This lid closes the 12.6 kg battery pack of a robotic mower, and the owner lifts the pack by it. x runs rearward from the drive axle, y from the middle, z up from the lawn, in mm.

- It fills an opening about 239 long and 230 wide with an even gap, flush with a body that falls from z 317 at the front to 289 at x 200, then folds down.
- Case screws come from below at (54, ±102, 290) and (188, ±84, 261). The case's rim stands inside the lid, at y ±97 along its sides, and slopes from z 296 at x 17 to 255 at x 206; the lid's lower edge laps 4 below it.
- A hand tray hangs from it by screws at (107, ±58, 278.4). The tray's rim is 144 wide and slopes from z 299 at x 92 to 277 at x 200.
- One hand reaches in behind x 131 and pulls forward and up on the edge there: 250 N in a snatch.
- Sun and rain; 10,000 a year.

The 250 N enters at the middle of the lid and leaves at four screws near its edges, so the ribs follow that path. The lid is moulded in ASA, which stands sunlight, with a 2.7 mm wall.

The grip is an oval funnel with a sloped rear wall for the hand. Two cross ribs at x 116 and 124 make a bar just ahead of its front lip. In the middle they hang down to z 285, about 16 mm below the skin. Toward the ends they rise to pass 1 mm over the tray's rim, which leaves only about 5 mm there and 3.5 mm where they meet the side ribs; that is the place to watch in a pull test.

Side ribs join the front and rear screws, and two more cross ribs stand at x 54 and 86. Rib roots have 0.8 mm fillets. The upper edge of the grip is rounded to 1.5 mm. The fingers turn under the lip's lower edge, which would be a sharp corner if left plain, so it has a 1 mm radius. They then hook under the two ribs, whose tips are only 1.5 mm thick: across a hand 85 mm wide, the snatch would press on bare tips with 250 / (2 x 85 x 1.5) = 1 N/mm², enough to hurt. So a smooth strip is glued over the tips, 100 mm long, 13 mm wide and 3 mm thick under them, with its lower edges rounded to 3 mm. It brings the pressure down to 250 / (85 x 13) = 0.23 N/mm².

The strip bridges the gap between the ribs, so it can't be drawn from the mould in one with the lid. It is moulded apart, also in ASA, with two grooves 2 mm deep that take the tips. The pull up presses it onto the ribs and the grooves take the pull forward, so the glue only keeps it in place. The program adds it to the lid in its last line.

The part in CadQuery (millimetres):

```python
"""Pack lid."""

import math
import cadquery as cq

SIDES = (-1, 1)
PILOT = {2.9: 2.4, 3.5: 2.9, 4.2: 3.45, 4.8: 3.95}  # cored holes for thread-forming screws
SHELL_LINES = [
    # rim       ledge       belt              crease           foot of hump     top of hump
    # x, y      x, y        x, y, z           x, y, drop       x, y, drop       x, y
    (-568, 0, -556, 0, -549, 0, 173, -462, 0, 0, -413, 0, 0, -373, 0),
    (-553, 111, -541, 106, -532, 103, 173, -448, 75, 0, -405, 55, 0, -367, 45),
    (-488, 219, -478, 210, -472, 204, 178, -404, 144, 0, -368, 103, 0, -338, 83),
    (-387, 293, -382, 281, -379, 268, 187, -340, 186, 0, -311, 138, 0, -290, 112),
    (-284, 321, -283, 309, -279, 290, 199, -269, 199, 0, -250, 156, 0, -236, 130),
    (-202, 303, -204, 293, -204, 279, 211, -197, 200, 0, -188, 161, 0, -180, 137),
    (-141, 241, -142, 239, -139, 225, 257, -132, 200, 0, -128, 160, 0, -123, 140),
    (-60, 222, -60, 220, -59, 211, 291, -57, 198, 1, -58, 156, 0, -58, 140),
    (38, 220, 38, 218, 38, 210, 291, 38, 194, 8, 39, 156, 6, 39, 140),
    (132, 217, 132, 215, 130, 208, 267, 131, 192, 16, 132, 156, 14, 132, 139),
    (199, 227, 192, 215, 188, 206, 245, 183, 191, 24, 185, 159, 21, 178, 138),
    (237, 189, 227, 182, 222, 176, 240, 213, 165, 32, 216, 150, 28, 200, 129),
    (259, 127, 246, 122, 239, 119, 237, 232, 115, 29, 226, 111, 20, 211, 105),
    (269, 62, 255, 60, 249, 57, 238, 241, 55, 30, 235, 54, 21, 219, 52),
    (273, 0, 258, 0, 252, 0, 238, 244, 0, 30, 237, 0, 21, 221, 0),
]
CROWN = [232, 265, 290, 309, 319, 321, 316, 302, 281, 253]  # control heights along the middle, from CROWN_START in steps of CROWN_STEP
CROWN_START, CROWN_STEP, CROWN_RADIUS = -560, 100, 1180
CROWN_CENTRE = -130
LIP, LEDGE, FLANK_BULGE = 6, 13, 0.12
SHELL_BLENDS = [4.5, 7, 14, None, 16, 9, 10]  # lip, ledge, belt, flank, crease, foot and top of the hump
ARCH_FRONT, FRONT_RIM_Z, FRONT_RIM_SLOPE, REAR_RIM_Z = -149, 140, 3, 193
ARCH = [(-136, 169), (-118, 199), (-93, 230), (-63, 255), (-33, 268), (2, 273), (40, 269), (72, 256), (100, 237), (124, 211), (146, 173)]
GRIP_BLEND = 3
LID = [(13, 0, 380), (8, 57, 40), (2, 75, 40), (10, 112, 6), (227, 107, 8), (237, 0, 560)]
LID_SKIRT = [(0, 296), (240, 244)]
GRIP = [(131, 0, 200), (139, 54, 9), (156, 66, 14), (182, 44, 34), (184, 0, 300)]
GRIP_THROAT = [(133, 0, 200), (140, 50, 8), (151, 60, 10), (163, 42, 20), (164, 0, 300)]
FLOOR_Z = 65
PACK_WALL = 2.7
PACK_SCREWS = [(x, s * y, z) for x, y, z in ((54, 102, 290), (188, 84, 261)) for s in SIDES]
TRAY_Z = 256.4
TRAY_SCREWS = [(107, s * 58) for s in SIDES]


def rounded(corners):
    """A closed wire in the xy plane from (x, y, radius) corners."""
    ends, edges = [], []
    for a, b, c in zip(corners[-1:] + corners[:-1], corners, corners[1:] + corners[:1]):
        at, radius = cq.Vector(b[0], b[1]), b[2]
        back, on = (cq.Vector(a[0], a[1]) - at).normalized(), (cq.Vector(c[0], c[1]) - at).normalized()
        half = back.getAngle(on) / 2
        ends.append((at + back * (radius / math.tan(half)), at + (back + on).normalized() * (radius / math.sin(half) - radius), at + on * (radius / math.tan(half))))
    for (first, middle, last), after in zip(ends, ends[1:] + ends[:1]):
        edges += [cq.Edge.makeThreePointArc(first, middle, last), cq.Edge.makeLine(last, after[0])]
    return cq.Wire.assembleEdges(edges)


def both(half):
    """The outline that is symmetric about y = 0."""
    return rounded(half + [(x, -y, r) for x, y, r in half[::-1] if y])


def grown(outline, by):
    return outline.offset2D(by)[0] if by else outline


def drafted(outline, root, tip, draft):
    """A prism along z that narrows from root to tip."""
    return cq.Workplane(obj=outline).toPending().extrude(tip - root, taper=draft).translate((0, 0, root))


def post(at, d, root, tip, draft=0.6):
    """A round post or hole along z, d across at its tip and wider toward its root."""
    length = abs(tip - root)
    return cq.Solid.makeCone(d / 2 + length * math.tan(math.radians(draft)), d / 2, length, cq.Vector(at[0], at[1], root), cq.Vector(0, 0, tip - root))


def pilot(at, d, mouth, floor):
    """A cored hole, d across at its mouth."""
    return post(at, d - 0.02 * abs(floor - mouth), mouth, floor, 0.573)


def rib(start, end, thick, root, tip):
    """A drafted rib that hangs between two points of the plan, thick at its root."""
    a, b = cq.Vector(start[0], start[1], root), cq.Vector(end[0], end[1], root)
    plane = cq.Plane(origin=(a + b) * 0.5, xDir=b - a, normal=cq.Vector(0, 0, -1))
    return cq.Workplane(plane).rect((b - a).Length, thick).extrude(root - tip, taper=0.6)


def on_line(line, x):
    (x0, z0), (x1, z1) = line
    return z0 + (x - x0) * (z1 - z0) / (x1 - x0)


def below(line, lift=0, reach=400):
    """All that lies under a sloping line of the side view."""
    corners = [(-reach, -50), (reach, -50), (reach, on_line(line, reach) + lift), (-reach, on_line(line, -reach) + lift)]
    return cq.Workplane("XZ", origin=(0, reach, 0)).polyline(corners).close().extrude(2 * reach)


def new_edges(body, *parts):
    """The edges of a body that none of the parts it was made from had."""
    old = [edge for part in parts for solid in part.vals() for edge in solid.Edges()]
    return cq.Compound.makeCompound(body.val().Edges()).cut(*old).Edges()


def blend(rows, u, across_columns=None):
    """The point at u of the cubic B-spline over rows; across_columns change sign where the rows run on past the middle plane."""
    if across_columns is None:
        past = [[2 * a - b for a, b in zip(p, q)] for p, q in (rows[:2], rows[:-3:-1])]
    else:
        past = [[-v if k in across_columns else v for k, v in enumerate(row)] for row in (rows[1], rows[-2])]
    span = min(max(math.floor(u), 0), len(rows) - 2)
    t, near = u - span, [past[0], *rows, past[1]][span:span + 4]
    weights = ((1 - t) ** 3, 3 * t ** 3 - 6 * t * t + 4, -3 * t ** 3 + 3 * t * t + 3 * t + 1, t ** 3)
    return [sum(w * v for w, v in zip(weights, column)) / 6 for column in zip(*near)]


def crown(x, y):
    return blend([[z] for z in CROWN], (x - CROWN_START) / CROWN_STEP)[0] - y * y / (2 * CROWN_RADIUS)


def front_rim(x):
    return FRONT_RIM_Z + (x - ARCH_FRONT) * math.tan(math.radians(FRONT_RIM_SLOPE))


def rim_level(x):
    t = min(max((x - ARCH_FRONT) / (ARCH[-1][0] - ARCH_FRONT), 0), 1)
    return front_rim(x) + (REAR_RIM_Z - front_rim(x)) * t * t * (3 - 2 * t)


def rim_point(u, out=0):
    """The point at u of the rim's outline, moved outward."""
    here, back, on = (cq.Vector(*blend(SHELL_LINES, u + du, (1, 3, 5, 8, 11, 14))[:2]) for du in (0, -0.001, 0.001))
    return here + cq.Vector(0, 0, 1).cross(on - back).normalized() * out


def blended(corners, blends):
    """The arcs (start, corner, end) that round a profile's corners, with the straights before them. None takes all the room that its neighbours leave."""
    share = lambda k, other: 0.45 * math.tanh(blends[k - 1] / (0.45 * (corners[other] - corners[k]).Length))
    arcs, last = [], corners[0]
    for k, size in enumerate(blends, 1):
        start, end = (corners[k] + (corners[n] - corners[k]) * (share(k, n) if size else 1 - share(n, k)) for n in (k - 1, k + 1))
        if (start - last).Length > 1e-6:
            arcs.append((last, (last + start) * 0.5, start))
        arcs.append((start, corners[k], end))
        last = end
    return arcs + [(last, (last + corners[-1]) * 0.5, corners[-1])]


def half_ring(points):
    pace = [cq.Vector(0, (4 * a.y / 3 - b.y / 6) * way, 0) for a, b, way in ((points[1], points[2], 1), (points[-2], points[-3], -1))]
    return cq.Edge.makeSpline(points, tangents=pace, parameters=list(range(len(points))), scale=False)


def closed_body(bands):
    """A solid from bands of half rings, lofted band by band, mirrored, and closed by two flat ends."""
    faces = []
    for band in bands:
        loft = cq.Solid.makeLoft([cq.Wire.assembleEdges([half_ring(ring)]) for ring in band])
        faces += [face for face in loft.Faces() if face.geomType() != "PLANE"]
    ends = [cq.Face.makeFromWires(cq.Wire.assembleEdges([edge, edge.mirror("XZ")])) for edge in (half_ring(bands[0][0]), half_ring(bands[-1][-1]))]
    return cq.Solid.makeSolid(cq.Shell.makeShell(faces + [face.mirror("XZ") for face in faces] + ends))


def skin_bands(profile, spans, inset, lift, steps=3):
    """Rings of points, inset under the surface that profile(u) sweeps out; lift bends it up to the crown."""
    def point(arc, t):
        p = arc[0] * (1 - t) ** 2 + arc[1] * (2 * t * (1 - t)) + arc[2] * (t * t)
        return p + cq.Vector(0, 0, lift(p.x, p.y))

    def under(back, arc, on, t):
        return point(arc, t) + (point(on, t) - point(back, t)).cross(point(arc, t + 0.001) - point(arc, t - 0.001)).normalized() * inset

    stations = [[profile(k / steps + du) for du in (-0.001, 0, 0.001)] for k in range(spans * steps + 1)]
    count, bands = len(stations[0][1]), []
    for b in range(count):
        rings = 7 if b == count - 1 else 3
        band = [[under(back[b], here[b], on[b], k / (rings - 1)) for back, here, on in stations] for k in range(rings)]
        band = [[cq.Vector(p.x, p.y if 0 < k < len(ring) - 1 else 0, p.z) for k, p in enumerate(ring)] for ring in band]
        bands.append([bands[-1][-1], *band[1:]] if bands else band)
    return bands


def shell_profile(u):
    """The shell's section at u, with heights counted from the crown."""
    r = blend(SHELL_LINES, u, (1, 3, 5, 8, 11, 14))
    flat = lambda p, z: cq.Vector(p[0], p[1], z - crown(p[0], p[1]))
    rim = rim_level(r[0])
    belt, crease = flat(r[4:6], r[6]), cq.Vector(r[7], r[8], -r[9])
    flank = (belt + crease) * 0.5 + cq.Vector(belt.x - crease.x, belt.y - crease.y, crease.z - belt.z) * (FLANK_BULGE / 4)
    return blended([flat(rim_point(u, (rim - FLOOR_Z) * 0.03).toTuple(), FLOOR_Z), flat(rim_point(u, -LIP * 0.03).toTuple(), rim + LIP), flat(r[2:4], rim + LEDGE), belt, flank, crease,
                    cq.Vector(r[10], r[11], -r[12]), cq.Vector(r[13], r[14], 0), cq.Vector(CROWN_CENTRE + (r[13] - CROWN_CENTRE) * 0.08, r[14] * 0.08, 0)], SHELL_BLENDS)


def hull(inset=0):
    """The mower's whole body, or what lies inset under its skin."""
    bands = skin_bands(shell_profile, len(SHELL_LINES) - 1, inset, crown)
    bands[0][0] = [cq.Vector(p.x, p.y, FLOOR_Z - inset) for p in bands[0][0]]
    bands[-1][-1] = [cq.Vector(p.x, p.y, crown(CROWN_CENTRE, 0) - inset) for p in bands[-1][-1]]
    return cq.Workplane(obj=closed_body(bands))


def grip_funnel(grow=0):
    """The oval hollow in the lid; its rear wall is a ramp for the hand."""
    tilt = cq.Location((155, 0, 304)) * cq.Location((0, 0, 0), (0, 1, 0), 10) * cq.Location((-155, 0, -3))
    mouth = grown(both(GRIP), grow).moved(tilt)
    throat = grown(both(GRIP_THROAT), grow).moved(cq.Location((0, 0, 272)))
    return cq.Workplane(obj=cq.Solid.makeLoft([mouth, throat], True))


GRIP_EDGE = [(133, 292), (165, 274)]
LID_RIB_EDGE, LID_RIB_X, LID_RIB_FILLET = [(54, 293), (188, 269)], 86, 0.8
GRIP_RIB_X, GRIP_RIB_Z, GRIP_RIB_R = (116, 124), 285, 220  # two ribs make a bar of the grip's lip: their places, and the level and radius of their belly
GRIP_STRIP = (100, 13, 3, 2)  # the strip over their tips: length, width, thickness under the tips, depth of the grooves that take them
LIP_RADIUS = 1  # of the lip's lower edge, which the fingers turn under
TRAY_RIM = [(0, 268), (89, 268), (92, 299), (200, 277)]


def lid_ribs():
    """They carry the pack's weight from the grip to the four screws. The two at the grip rise toward their ends, to pass over the tray's rim."""
    (x0, y0, _), (x1, y1, _) = PACK_SCREWS[1], PACK_SCREWS[3]
    lid_rib = lambda a, b: rib(a, b, 2.2, 320, 268)
    cross_rib = lambda x: lid_rib((x, -115), (x, 115))
    ribs = [lid_rib((x0, s * y0), (x1, s * y1)) for s in SIDES] + [cross_rib(x) for x in (x0, LID_RIB_X)]
    belly = cq.Workplane("YZ").moveTo(0, GRIP_RIB_Z + GRIP_RIB_R).circle(GRIP_RIB_R).extrude(x1)
    ribs = [body.cut(below(LID_RIB_EDGE)) for body in ribs] + [cross_rib(x).cut(below(TRAY_RIM[2:], 1).cut(belly)) for x in GRIP_RIB_X]
    return cq.Workplane().newObject([body.val() for body in ribs])


def grip_strip():
    """A smooth strip for the fingers, which follows the belly of the two ribs at the grip. It is drawn as glued, with its grooves filled by their tips."""
    length, width, under, groove = GRIP_STRIP
    middle, turn = sum(GRIP_RIB_X) / 2, math.degrees(length / GRIP_RIB_R)
    axis_z = GRIP_RIB_Z + GRIP_RIB_R
    strip = (
        cq.Workplane("XZ")
        .moveTo(middle, GRIP_RIB_Z + (groove - under) / 2)
        .rect(width, under + groove)
        .revolve(turn, (0, axis_z), (1, axis_z))
        .rotate((0, 0, axis_z), (1, 0, axis_z), -turn / 2)
    )
    return strip.faces("<Z").edges().fillet(under)


# The room inside the lid
block, inside = drafted(grown(both(LID), 0.6 - PACK_WALL), 232, 330, 0.6), hull(PACK_WALL)
room = block.intersect(inside)
room = room.newObject(new_edges(room, block, inside)).fillet(PACK_WALL / 2)

funnel = grip_funnel(PACK_WALL).cut(below(GRIP_EDGE))
pierced = room.cut(funnel)
room = pierced.newObject(new_edges(pierced, room, funnel)).fillet(PACK_WALL / 2)

ribs = lid_ribs()
ribbed = room.cut(ribs)
rib_feet = [edge for edge in new_edges(ribbed, room, ribs) if edge.Length() > 3 and edge.positionAt(0.5).z > 275]
room = ribbed.newObject(rib_feet).fillet(LID_RIB_FILLET)

posts = [post((x, y), 8.4, 330, z) for x, y, z in PACK_SCREWS] + [post(at, 7, 330, TRAY_Z + 22) for at in TRAY_SCREWS]
room = room.cut(cq.Workplane().newObject(posts))

# The lid
block = drafted(grown(both(LID), 0.6), 234, 328, 0.6).intersect(hull())
funnel = grip_funnel()
lid = block.cut(funnel)
lid = lid.newObject(new_edges(lid, block, funnel)).fillet(GRIP_BLEND / 2)
lid = lid.cut(cq.Workplane().newObject([room.val(), below(LID_SKIRT).val()]))

lip_point = cq.Vertex.makeVertex(GRIP_EDGE[0][0], 0, GRIP_EDGE[0][1])
lip_foot = min(lid.faces("%PLANE").vals(), key=lambda face: face.distance(lip_point))
lid = lid.newObject(lip_foot.innerWires()[0].Edges()).fillet(LIP_RADIUS)

pilots = [pilot((x, y), PILOT[4.2], z, crown(x, y) - 3.5) for x, y, z in PACK_SCREWS]
pilots += [pilot(at, PILOT[3.5], TRAY_Z + 22, crown(*at) - 3.5) for at in TRAY_SCREWS]
lid = lid.cut(cq.Workplane().newObject(pilots))

# The lid's mould makes lid; the strip is moulded apart and glued on.
result = lid.union(grip_strip())
```
